Design the link between an adjusting screw and the stud of a roller slide on a lathe steady, 600 a year.

Origin: the stud's axis, at the floor of the pocket where the link runs. The pocket is 26 wide with full-radius ends. The link may reach 11 mm toward the work and 23 mm toward the screw. The stud is 16 mm thick; 22 mm above the floor it has a 20 mm collar. The screw's axis is 8 mm above the floor. It ends in a button, 10 across and 4.5 thick, with its face 11 mm from the stud's axis. Behind the button is a neck, 6.5 across and 8 long, and then the M12 thread.

The turning button pushes with 3,000 N and must also draw the slide back by finger force. The screw is already in place when the link goes in from above. Expect coolant and chips.

Because the link goes in after the screw and from above, a T-slot open at the bottom is enough: the block simply drops over the button. The slot is 15 wide and 5 long, which leaves the button half a millimetre of play. The throat is 7 wide, for the neck, and the cut is 14 deep, so it clears the top of the button at 13.

Beside the throat the lips are 6 mm thick. They hold the button on only about 15 mm², which is plenty for finger force. The push goes through a wall 2.75 mm thick, straight onto the stud.

The outline is 25 wide with round ends like the pocket's, and reaches 10.5 and 22.5 mm from the stud's axis. Height is 21.5, just under the collar. The bore is 16.5. I mill outline, bore and slot from C45 in one set-up, from below, so that they line up. The slot's corners have a 2.2 mm radius for the cutter.

The part in build123d (millimetres):

```python
"""Feed block."""

from build123d import *

STUD_IN = 154  # the stud's innermost place, from the work's axis
SLOT_IN = 156  # centre of the pocket's inner end, from the work's axis
FEED_BLOCK_W, FEED_BLOCK_H, FEED_BLOCK_REACH, FEED_BLOCK_BORE = 25, 21.5, 10, 16.5
THRUST_AT, TEE_W, TEE_L, TEE_R, TEE_THROAT, TEE_DEPTH = 11, 15, 5, 2.2, 7, 14  # the button's T-slot, from the stud's axis
FEED_BLOCK_NOSE = SLOT_IN - STUD_IN  # centre of the block's inner end, from the stud's axis

with BuildPart() as block:
    with BuildSketch():
        with Locations(((FEED_BLOCK_NOSE + FEED_BLOCK_REACH) / 2, 0)):
            SlotCenterToCenter(FEED_BLOCK_REACH - FEED_BLOCK_NOSE, FEED_BLOCK_W)
    extrude(amount=FEED_BLOCK_H)
    Hole(FEED_BLOCK_BORE / 2)
    with BuildSketch():  # open at the bottom, so that the block drops over the button
        with Locations((THRUST_AT, 0)):
            RectangleRounded(TEE_L, TEE_W, TEE_R, align=(Align.MIN, Align.CENTER))
            Rectangle(FEED_BLOCK_W, TEE_THROAT, align=(Align.MIN, Align.CENTER))
    extrude(amount=TEE_DEPTH, mode=Mode.SUBTRACT)

result = block.part
```
